A sheet-steel hood covers the top of a laboratory machine, and its rear wall must be tied to the machine's bed plate. Take the bed's top and the wall's inner face as datums. The bed has two M5 threads, 120 mm either side of the middle and 54.5 mm in front of the wall; its edge ends 12 mm short of the wall. The wall is 1.5 mm thick and has two 5.5 mm holes, also 120 mm either side, 25 mm above the bed. Its M5 x 8 screws go in from outside, where nobody can hold a nut behind them. Someone pushing on the hood puts up to 250 N horizontally and 80 N vertically on this tie. We need 40 a year, for indoor use.

With no access behind the wall, the tie must hold the threads itself, and that sets its thickness. In 5 mm steel an M5 screw finds six turns, and an M5 x 8 through the 1.5 mm wall uses them all.

One angle serves both screw pairs: laser-cut S235, bent once, tapped and zinc plated. It is 280 mm wide, 20 mm past the screws at each end. The foot is 64.5 mm long, which bridges the gap behind the bed and leaves 10 mm beyond the centres of its 5.5 mm holes. The upright is 37 mm high, 12 mm above the centres of the tapped holes.

Strength is no concern. At the foot's screws the bending moment is 250 × 25 + 80 × 54.5 = 10,600 N mm. The section there, less two holes, is 269 × 5²/6 = 1,120 mm³, so the stress is about 10 MPa.

The part in CadQuery (millimetres):

```python
"""Shroud bracket. About the edge between the bed's top and the shroud's back wall."""

import cadquery as cq

M5 = (5, 0.8)
CLEAR = {M5: 5.5}
DEPTH = 816
SHEET = 1.5  # all sheet is bent to an inside radius of its thickness
SHROUD_SCREW_X, SHROUD_SCREW_Z, SHROUD_FOOT_Y = 120, 855, 760
BRACKET_T, SHROUD_BRACKET_W, SHROUD_BRACKET_H, SCREW_MARGIN = 5, 280, 37, 10  # the margin: from a screw to the edge of its bracket
BED_TOP = 830

foot, rise = SHROUD_FOOT_Y - DEPTH + SHEET, SHROUD_SCREW_Z - BED_TOP

bracket = (
    cq.Workplane("YZ")
    .moveTo(foot - SCREW_MARGIN, 0)
    .lineTo(-2 * BRACKET_T, 0)
    .tangentArcPoint((0, 2 * BRACKET_T), relative=False)
    .lineTo(0, SHROUD_BRACKET_H)
    .lineTo(-BRACKET_T, SHROUD_BRACKET_H)
    .lineTo(-BRACKET_T, 2 * BRACKET_T)
    .tangentArcPoint((-2 * BRACKET_T, BRACKET_T), relative=False)
    .lineTo(foot - SCREW_MARGIN, BRACKET_T)
    .close()
    .extrude(SHROUD_BRACKET_W / 2, both=True)
)

foot_holes = (
    cq.Workplane("XY")
    .pushPoints([(s * SHROUD_SCREW_X, foot) for s in (-1, 1)])
    .circle(CLEAR[M5] / 2)
    .extrude(BRACKET_T)
)
wall_holes = (
    cq.Workplane("XZ")
    .pushPoints([(s * SHROUD_SCREW_X, rise) for s in (-1, 1)])
    .circle(M5[0] / 2)
    .extrude(BRACKET_T)
)

result = bracket.cut(foot_holes).cut(wall_holes)
```
